Visitors look straight at this piece: the white of a robot's eye. Ten a year. Distances are from the eye's centre.
- Lids sweep round it with an inner diameter of 42 mm.
- It is bonded to a hub with an 8 mm spigot, whose end shows as the pupil, and an 11 mm collar with its front face 13 mm forward.
- A coloured iris, 18 mm across with an 8.3 mm hole, lies round the spigot with its flat back 15.5 mm forward.
- The hub's fork and a cradle's stem enter from behind. The eye turns ±30° on the stem, and tilts with it 15° up and 25° down. The face's back lies 6 mm forward, with a 48 mm opening round the eye, and no rear edge may show there.
- An upright axle through the centre, with a 5.5 mm head below, must be removable: pushed by a 2.5 mm pin from above.
- A finger's off-centre push turns the eye at 0.11 N·m.

A smooth white sphere with an open back and a stepped front would need a mould or much machining. Resin printing gives the surface directly, and the open back faces upward in the printer.

The ball is 38 mm across, 2 mm inside the lids, with a 1.5 mm wall. Cut off 7 mm behind its centre, it would let the fork and stem in without slots. But at 30° of turn that rim would come 2.8 mm forward of the centre, and 5.5 mm when the eye also tilts 25° down. That is still behind the face, but in front of the ball's widest section and inside the 48 mm opening, so the edge would show.

The wall therefore goes back to 12 mm behind the centre, where its rim stays at least 0.3 mm behind the widest section. Slots in its lower edge clear the hub's lever, 6 mm wide, and the sweep of the stem, 7 mm wide, by 0.5 mm at each side. At 30° of turn and 15° up, a corner of these slots comes up to 0.7 mm in front of the widest section. There the ball's radius is only 19 − √(19² − 0.7²) = 0.01 mm smaller, so from straight ahead no edge shows. The rim is 25.5 mm across inside and passes over the fork with its axle in place, whose head goes through the lever's slot.

In front, a web 2.5 mm thick lies between the hub's collar and the iris. The iris sits in an 18.3 mm recess and the spigot in an 8.3 mm hole, each with 0.3 mm for adhesive. An off-centre push bends the web with 110 N·mm at most. Over the collar's 11 mm width that is about 10 MPa.

A 3 mm hole at the top admits the drift, and a 6 mm hole at the bottom lets the axle's head out.

The model, in FreeCAD:

```python
"""Eyeball. A hollow ball that looks along +z, with +y up: open at the back, with a seat for the iris."""

import math
import FreeCAD as App
import Part
from FreeCAD import Vector

FIT = 0.3  # of a pivot in its hole, and of a printed piece in its seat
LEAD_IN = 0.4  # chamfer at a bore or a shaft's end
BALL_D, IRIS_D, PUPIL_D = 38, 18, 8
BALL_WALL, BALL_BACK, BALL_SEAT, IRIS_SEAT = 1.5, 12, 13, 15.5  # the rim stays behind the widest section however the eye turns
EYE_TURN = 30  # degrees to each side, on the stem
STEM_W, LEVER_W = 7, 6  # the cradle's stem and the hub's lever, which leave the ball low at the back
SLOT_PLAY = 0.5  # at each side of the stem and the lever
STEM_FLOOR = 0.7  # below the centre; from there the stem's slots fall at 45 degrees, 1 mm under the stem
LEVER_SLOT = 6.75  # from the centre back to the front end of the lever's slot
DRIFT_WAY, AXLE_WAY = 3, 6  # a drift from above pushes the unclipped axle out through the bottom of the ball


def chord(radius, off):
    return math.sqrt(radius ** 2 - off ** 2)


outer, inner, seat = BALL_D / 2, BALL_D / 2 - BALL_WALL, (IRIS_D + FIT) / 2
bore = (PUPIL_D + FIT) / 2

rim_back = Vector(chord(outer, BALL_BACK), 0, -BALL_BACK)
rim_front = Vector(seat, 0, chord(outer, seat))
room_back = Vector(chord(inner, BALL_BACK), 0, -BALL_BACK)
room_front = Vector(chord(inner, BALL_SEAT), 0, BALL_SEAT)
rim = Part.Arc(rim_back, Vector(outer, 0, 0), rim_front).toShape()
room = Part.Arc(room_back, Vector(inner, 0, 0), room_front).toShape()
front = Part.makePolygon([
    rim_front,
    Vector(seat, 0, IRIS_SEAT),
    Vector(bore, 0, IRIS_SEAT),
    Vector(bore, 0, BALL_SEAT + LEAD_IN),
    Vector(bore + LEAD_IN, 0, BALL_SEAT),
    room_front,
])
back = Part.LineSegment(room_back, rim_back).toShape()
profile = Part.Face(Part.Wire([rim] + front.Edges + [room, back]))
part = profile.revolve(Vector(0, 0, 0), Vector(0, 0, 1), 360)

for way, up in ((DRIFT_WAY, 1), (AXLE_WAY, -1)):
    part = part.cut(Part.makeCylinder(way / 2, BALL_D, Vector(0, 0, 0), Vector(0, up, 0)))

# slots for the stem at both ends of its sweep, and for the lever
stem_half = STEM_W / 2 + SLOT_PLAY
stem_slot = Part.Face(Part.makePolygon([
    Vector(-stem_half, -STEM_FLOOR, 0),
    Vector(-stem_half, -STEM_FLOOR - BALL_D, -BALL_D),
    Vector(-stem_half, -STEM_FLOOR, -BALL_D),
    Vector(-stem_half, -STEM_FLOOR, 0),
])).extrude(Vector(2 * stem_half, 0, 0))
for yaw in (-EYE_TURN, EYE_TURN):
    part = part.cut(stem_slot.rotated(Vector(0, 0, 0), Vector(0, 1, 0), -yaw))

lever_w = LEVER_W + 2 * SLOT_PLAY
part = part.cut(Part.makeBox(lever_w, BALL_D, BALL_D, Vector(-lever_w / 2, -BALL_D, -LEVER_SLOT - BALL_D)))

result = part.removeSplitter()
Part.show(result)
```
